This piece carries a drone's stabilised camera and hangs with it on rubber dampers, about 30 g in all. We build 60,000 a year.

Datum: where the roll and pitch axes cross; y rearward, z up. Four dampers grip a 1.2 mm plate, top at z 18.6, with 3 mm necks at (±3.4, -3) and (±11.5, 20). Two fixed posts, 4.2 mm wide, pass it at (0, 7.5) and (0, 19) and need 1 mm of freedom all round. The piece needs as much up and down: an 8 mm washer under each post, top at z 16.4, catches it should a damper pull out, and the fixed plate above has two ribs that end at z 21.1. Another fixed rib crosses at y 25.2 to 26.4, with its lower edge at z 19.2.

The roll motor, 14 mm wide, bolts on with its back at y 23.9, by 1.6 mm thread-forming screws at x ±6.2, z 6.8. It turns a yoke whose bridge, 17 mm high, spans y 11.3 to 15.7 and must stop at 33° each way. The camera rolls below, ahead of y 16.

A board of 29 x 17.5 x 0.8 mm, centred at y 39, hangs with its top at z 6.3 and screws at (±12, 39.5). Peak motor torque is 3.2 mN m.

One moulding ties dampers, motor and board together, so their positions don't add up errors. Polycarbonate takes the knocks that thin plates get when the camera is bumped.

Over the camera the plate is a tongue only 12.6 mm wide, so the yoke and camera can roll past it; behind the yoke it widens to 30 mm for the rear dampers. Two ribs, 1.5 mm high, stiffen the tongue. The holes for the fixed posts are 6.2 mm wide, which gives 1 mm of freedom round the posts. Two other places are cut away to give as much. Moving forward, a plain step behind the plate would meet the rear washer after 0.8 mm, so a groove 7 mm wide and 0.2 mm deep makes room for 1 mm. It runs on down the motor's wall, so that it leaves the mould; the wall keeps 1.1 mm at the groove's foot, and the motor bears on both sides of it. Rising, a plate of full thickness would meet the rib that crosses its rear edge after 0.6 mm, so from y 24.1 back its top is 0.4 mm lower, which gives 1 mm. A bevel in the corner below keeps 1.2 mm of plastic there, but only 0.8 mm across the groove.

Behind the yoke the plate steps down to a shelf for the board. A wall 1.6 mm thick hangs from it and backs the motor, with a block behind each motor screw so that the thread has depth.

Two short posts under the tongue end at z 14.1, where the yoke's bridge meets them at 33°. The step leans, so the mould opens straight up and down; one slide forms the motor's pilot holes.

CAD program (FreeCAD, mm):

```python
"""Gimbal mount."""

import math

import FreeCAD as App
import Part
from FreeCAD import Vector

WALL = 1.2
DRAFT = 0.7
SIDES = (1, -1)  # left, right
SMALL_PILOT, SMALL_BOSS, LARGE_BOSS = 1.3, 3.6, 4.2
BRIDGE_Y = 11.3
YOKE_Y = 18.3
YOKE_Z = 8.5
SERVO_H = 5.6
EARS = [(6.2, 6.8), (-6.2, 6.8)]
ROLL = 33
MOUNT_Y = YOKE_Y + SERVO_H
SHELF_Z = 10.5
MOUNT_Z = 17.4
DAMPERS, CATCHES, GIVE = [(s * x, y) for s in SIDES for x, y in ((3.4, -3), (11.5, 20))], [(0, 7.5), (0, 19)], 1
TONGUE_X = 6.3
TONGUE_Y = (-6.3, 16.6)
TONGUE_RIB = 1.5
WASHER_D = 8  # under each fixed post
CROSS_RIB = (25.2, 19.2)  # front (y) and lower edge (z) of the fixed rib over the plate's rear edge
GIMBAL_BOARD, GIMBAL_BOARD_AT, GIMBAL_BOARD_HOLES = (29, 17.5, 0.8), (0, 39, 5.5), [(12, 0.5), (-12, 0.5)]


def both(half):
    """A plan that is the same on both sides."""
    return [*half, *[(-x, y, r) for x, y, r in reversed(half)]]


def box_plan(x0, x1, y0, y1, r=0):
    return [(x0, y0, r), (x1, y0, r), (x1, y1, r), (x0, y1, r)]


def outline(points, z, inset=0.0):
    """A wire at z through corners (x, y, radius), with its edges moved in by inset."""
    if sum(a[0] * b[1] - b[0] * a[1] for a, b in zip(points, points[1:] + points[:1])) < 0:
        points = points[::-1]
    corners = []
    for a, b, c in zip(points[-1:] + points[:-1], points, points[1:] + points[:1]):
        corner = Vector(b[0], b[1], z)
        come = (corner - Vector(a[0], a[1], z)).normalize()
        go = (Vector(c[0], c[1], z) - corner).normalize()
        at = corner + Vector(0, 0, 1).cross(come + go) * (inset / (1 + come.dot(go)))
        turn = math.atan2(come.cross(go).z, come.dot(go))
        r = max(b[2] - math.copysign(1, turn) * inset, 0.25) if b[2] else 0
        run = r * abs(math.tan(turn / 2))
        middle = at + (go - come).normalize() * (r * (1 / math.cos(turn / 2) - 1))
        corners.append((at - come * run, middle, at + go * run, r))
    edges = []
    for (start, middle, end, r), following in zip(corners, corners[1:] + corners[:1]):
        if r:
            edges.append(Part.Arc(start, middle, end).toShape())
        edges.append(Part.LineSegment(end, following[0]).toShape())
    return Part.Wire(edges)


def lean(height, draft=DRAFT):
    return abs(height) * math.tan(math.radians(draft))


def prism(points, z0, z1, draft=DRAFT):
    """The outline at z0, drawn to z1, where it is narrower by its draft."""
    if not draft:
        return Part.Face(outline(points, z0)).extrude(Vector(0, 0, z1 - z0))
    return Part.makeLoft([outline(points, z0), outline(points, z1, lean(z1 - z0, draft))], True, True)


def pin(d, z0, z1, at):
    return Part.makeCylinder(d / 2, z1 - z0, Vector(at[0], at[1], z0))


def boss(tip, root, at):
    """A screw boss that widens from its tip to its root."""
    r = SMALL_BOSS / 2
    return Part.makeCone(r, r + lean(root - tip, 1.2), root - tip, Vector(at[0], at[1], tip))


def pilot(mouth, depth, way):
    """The pilot hole of a screw boss, with a lead-in."""
    r = SMALL_PILOT / 2 + 0.35
    lead_in = Part.makeCone(r, r - 0.4, 0.4, mouth - way * 0.1, way)
    return Part.makeCylinder(SMALL_PILOT / 2, depth, mouth, way).fuse(lead_in)


def spot(points, origin):
    return [(origin[0] + x, origin[1] + y) for x, y in points]


def mount_pilots():
    return [pilot(Vector(x, MOUNT_Y, z), 4.8, Vector(0, 1, 0)) for x, z in EARS]


def tongue(half, rear, corner=1):
    """Plan of the plate: narrow over the camera, which rolls past it, and wide behind the yoke."""
    tip, neck = TONGUE_Y
    return both([(TONGUE_X, tip, 2.8), (TONGUE_X, neck, 1), (half, neck, 2), (half, rear, corner)])


def tongue_ribs(z0, z1):
    """They stiffen the tongue, and end GIVE below the ribs of the fixed plate above it."""
    return [prism(box_plan(s * (TONGUE_X - WALL), s * (TONGUE_X - 0.1), 1.2, 23), z0, z1) for s in SIDES]


def make_gimbal_mount():
    top, shelf, wall = MOUNT_Z + WALL, SHELF_Z + WALL, MOUNT_Y + 1.6
    stop = (YOKE_Z - lean(2)) / math.cos(math.radians(ROLL)) + (TONGUE_X - 0.1) * math.tan(math.radians(ROLL))
    plate = prism(tongue(15, wall, 0), MOUNT_Z, top, 0)
    solids = tongue_ribs(top - 0.2, top + TONGUE_RIB)
    solids.append(prism(box_plan(-8.4, 8.4, MOUNT_Y, wall), shelf, -4, 0.5))  # the roll motor's wall
    # the step leans for its draft, and a bevel thickens its corner with the plate
    step = [(MOUNT_Y, shelf), (wall + 0.1, shelf), (wall, MOUNT_Z), (MOUNT_Y - 0.7, MOUNT_Z), (MOUNT_Y - 0.1, MOUNT_Z - 0.6)]
    profile = Part.makePolygon([Vector(-15, y, z) for y, z in step + step[:1]])
    solids.append(Part.Face(profile).extrude(Vector(30, 0, 0)))
    solids.append(prism(both([(15, MOUNT_Y, 0), (15, GIMBAL_BOARD_AT[1] + 3.5, 1)]), SHELF_Z, shelf, 0))  # the board's shelf
    for s in SIDES:  # the yoke's bridge meets these at each end of the roll
        solids.append(prism(box_plan(s * (TONGUE_X - 1.5), s * (TONGUE_X - 0.1), BRIDGE_Y + 2, BRIDGE_Y + 4.2), stop, MOUNT_Z + 0.3, -DRAFT))
    for x, z in EARS:
        solids.append(prism(box_plan(x - 1.8, x + 1.8, MOUNT_Y + 0.5, MOUNT_Y + 5.8, 0.5), SHELF_Z + 0.5, z - 1.9))
    cuts = []
    board_top = GIMBAL_BOARD_AT[2] + GIMBAL_BOARD[2]
    for at in spot(GIMBAL_BOARD_HOLES, GIMBAL_BOARD_AT):
        solids.append(boss(board_top, SHELF_Z + 0.5, at))
        cuts.append(pilot(Vector(at[0], at[1], board_top), shelf - board_top, Vector(0, 0, 1)))
    cuts += mount_pilots()
    cuts += [pin(3, MOUNT_Z, top, at) for at in DAMPERS]
    cuts += [pin(LARGE_BOSS + 2 * GIVE, MOUNT_Z, top, at) for at in CATCHES]
    (_, catch_y), (rib_y, rib_z) = CATCHES[1], CROSS_RIB
    cuts.append(prism(box_plan(-3.5, 3.5, MOUNT_Y - 2, catch_y + WASHER_D / 2 + GIVE + 0.05), MOUNT_Z, -5, -0.5))  # groove that clears the rear washer
    cuts.append(prism(box_plan(-16, 16, rib_y - GIVE - 0.1, wall + 1), rib_z - GIVE, top + 1, 0))  # the rear edge is lower under the fixed rib
    mount = plate.multiFuse(solids).removeSplitter()
    return mount.cut(cuts).removeSplitter()


result = make_gimbal_mount()
Part.show(result)
```
